An inductive limit switch has to notice when a sliding arm runs past its stroke. Design the target on the arm's underside; the same piece should suit both ends of travel.

Datum: the midpoint between two M4 threads, 36 apart along the arm, in its underside. The arm's edge is 5.5 to the side.
- The switch's sensing face, 18 wide along the arm, is centred 11.5 to that same side and lies 7 below the arm. It senses steel at up to 5 mm. Its body begins 6.5 from the threads' line.
- It must trip when its middle is 30 from the datum along the arm. The arm can then run on by 47, buffer squeezed flat, and the switch must stay tripped.

The arm moves at 800 mm/s in paint mist. 240 a year.

The target is a flat plate of S235, laser-cut and zinc-plated, since the switch senses steel best and the air is wet with paint.

At 4 mm thick it leaves 7 − 4 = 3 mm to the switch, inside the 5 mm range.

One end lies 30 from the middle, where the switch must trip. After 47 mm more the switch's middle is 17 past the datum, and half its face adds 9, so the plate must reach 26 that way. I make it 30 as well. The 60 mm plate is then symmetrical and fits either end of travel.

Across the arm it runs from 6.5 on one side of the screws to 23.5 on the switch's side, and covers the sensing face with 7 mm to spare: the face can't start before the switch's body does, at 6.5, so with its middle at 11.5 it ends by 16.5. The two 4.5 mm holes lie far enough from the switch that button heads pass beside the switch's body, not over it.

CAD program (OpenSCAD, mm):

```openscad
// Arm dog. The origin is the datum in the arm's underside; z points down, away from the arm, and y toward the switch.

$fn = 96;

clear_4 = 4.5;
arm_dog_l = 60;
arm_dog_y = [-6.5, 23.5];
arm_dog_t = 4;
arm_dog_holes = [-18, 18];
corner_r = 2;
eps = 0.01;

module arm_dog() {
    difference() {
        linear_extrude(arm_dog_t)
            offset(r = corner_r) offset(delta = -corner_r)
                translate([-arm_dog_l / 2, arm_dog_y[0]])
                    square([arm_dog_l, arm_dog_y[1] - arm_dog_y[0]]);
        for (x = arm_dog_holes)
            translate([x, 0, -eps])
                cylinder(d = clear_4, h = arm_dog_t + 2 * eps);
    }
}

arm_dog();
```
